Users of a training glove shut off the air to single digits by hand. Design the turning part of the cock.

Datum: where the turning axis (z) crosses the air way.

- It turns in a polypropylene barrel, 9.5 mm outside, from z = -5.4 to 5.5 mm. The bore is 6.00 ±0.04 mm at z = 0 and widens upward by 1° a side.
- The barrel's air way is 1.7 mm across.
- A quarter of the barrel's rim is cut away from z = 2.3 mm up. Its end faces stand 1.3 mm beyond the centre lines, and must stop the turn at 0 and 90°.
- Tight from -50 to +80 kPa, with grease.
- Turned by one weak or elderly hand: 0.15 N m at most. The position must be visible.
- Neighbouring cocks stand 15.5 mm apart, and their axes spread upward by 5.5° from one to the next; they needn't all turn fully across.
- It must not fall out.
- 150,000 a year.

A seal without a separate ring needs a plug softer than its barrel, so I mould it in HDPE. Between z = -1.9 and 2.3 mm it is 0.1 mm larger than the bore. With ±0.04 mm on each part, the fit stays 0.02 to 0.18 mm tight. Above and below that band it is 0.06 mm smaller than the bore, which limits friction. At the mean fit of 0.1 mm the band presses with about 5 MPa, and greased friction of 0.05 to 0.09 gives an estimated torque of 0.06 to 0.11 N m, to be tested. The torque grows with the fit: at 0.18 mm it is 0.11 to 0.20 N m, so the tightest pairs as drawn can miss the 0.15 N m limit by 0.05 N m. Closer limits than ±0.04 mm are more than moulded HDPE and PP normally keep, so each cock must be turned on a torque gauge at assembly, and a plug that needs more than 0.15 N m changed for a smaller one. Even in the smallest bore, 5.96 mm, a plug with a 6.09 mm band is only 0.13 mm tight, for which the estimate gives 0.14 N m at most.

The taper keeps the sealing band clear of the bore until 0.05 / tan 1° = 2.9 mm from home. Below the seal it is hollow and slit into four legs. Their 6.5 mm bead closes to pass the 5.8 mm end of the bore, then springs out behind it.

A lug 2.6 mm wide under the hub runs in the barrel's cut-out and gives the 90° stop. The wings span 23.5 mm and lie along the cross hole, so they show the way of the air. At a 15.5 mm pitch, two neighbours can't both lie fully across.

The part in CadQuery (millimetres):

```python
"""Stopcock plug. A greased taper plug; the wings lie along its cross hole."""

import math
import cadquery as cq

DRAFT = 1
AIR_BORE = 1.8
BARREL_D, BARREL_LOW, BARREL_TOP = 9.5, -5.4, 5.5
PLUG_D, PLUG_TAPER, PLUG_BEAD, PLUG_END = 6, 1, 6.5, -7
PLUG_GRIP = 0.1
SEAL_BAND = (-1.9, 2.3)  # the plug is tight only here; below it is slit into four legs
HUB_D, HUB_TOP, WING_SPAN, WING_W, WING_H = 9, 11, 23.5, 3.4, 3.6
LUG_H = 3
LUG_W = 2.6


def turned(points, plane="XZ"):
    """A body of revolution from (radius, distance along the axis) points."""
    return cq.Workplane(plane).polyline(points).close().revolve(360, (0, 0), (0, 1))


def post(d, z0, z1, draft=DRAFT):
    """A round boss or core pin, d across at z1 and growing toward z0."""
    return turned([(0, z0), (d / 2 + abs(z1 - z0) * math.tan(math.radians(draft)), z0), (d / 2, z1), (0, z1)])


def rib(length, width, z0, z1, draft=0.5):
    """A drafted block, length by width at z1 and growing toward z0."""
    grow = 2 * abs(z1 - z0) * math.tan(math.radians(draft))
    return (
        cq.Workplane("XY", origin=(0, 0, z0))
        .rect(length + grow, width + grow)
        .workplane(offset=z1 - z0)
        .rect(length, width)
        .loft(ruled=True)
    )


def plug_radius(z):
    return PLUG_D / 2 + z * math.tan(math.radians(PLUG_TAPER))


def air_pin(tip, root):
    """A drafted core pin along y."""
    r = AIR_BORE / 2 - 0.05
    return turned([(0, tip), (r, tip), (r + abs(root - tip) * math.tan(math.radians(0.6)), root), (0, root)], "XY")


def plug_pins():
    """Cores: the hollow in the hub, the hollow and slits between the legs, and the cross hole."""
    low, high = SEAL_BAND
    top = turned([(0, high), (1.5, high), (1.6, 6), (2.5, 6.6), (2.6, HUB_TOP), (2.6, 25), (0, 25)])
    legs = post(3.8, -20, low).union(rib(HUB_D, 1.1, -20, low)).union(rib(1.1, HUB_D, -20, low))
    return [top, legs, air_pin(-PLUG_D, 25)]


under, neck = BARREL_TOP + 0.1, BARREL_LOW - 0.1
low, high = SEAL_BAND
taper = ((neck, -0.03), (low - 0.6, -0.03), (low, PLUG_GRIP / 2), (high, PLUG_GRIP / 2), (high + 0.4, -0.03), (under, -0.03))
outline = [(0, PLUG_END), (PLUG_D / 2 - 0.25, PLUG_END), (PLUG_BEAD / 2, neck - 0.5), (PLUG_BEAD / 2, neck), *((plug_radius(z) + over, z) for z, over in taper)]
part = turned([*outline, (HUB_D / 2, under), (HUB_D / 2, HUB_TOP - 0.6), (HUB_D / 2 - 0.6, HUB_TOP), (0, HUB_TOP)])

wings = (
    cq.Workplane("XY", origin=(0, 0, HUB_TOP - WING_H))
    .slot2D(WING_SPAN, WING_W, 90)
    .extrude(WING_H - 0.1)
    .faces("|Z")
    .edges()
    .fillet(0.7)
)
lug = cq.Workplane("XY", origin=(0, 0, BARREL_TOP - LUG_H)).box(
    BARREL_D / 2 - 0.1, LUG_W, LUG_H + 0.5, centered=(False, True, False)
)
part = part.union(wings).union(lug)

for pin in plug_pins():
    part = part.cut(pin)

result = part
```
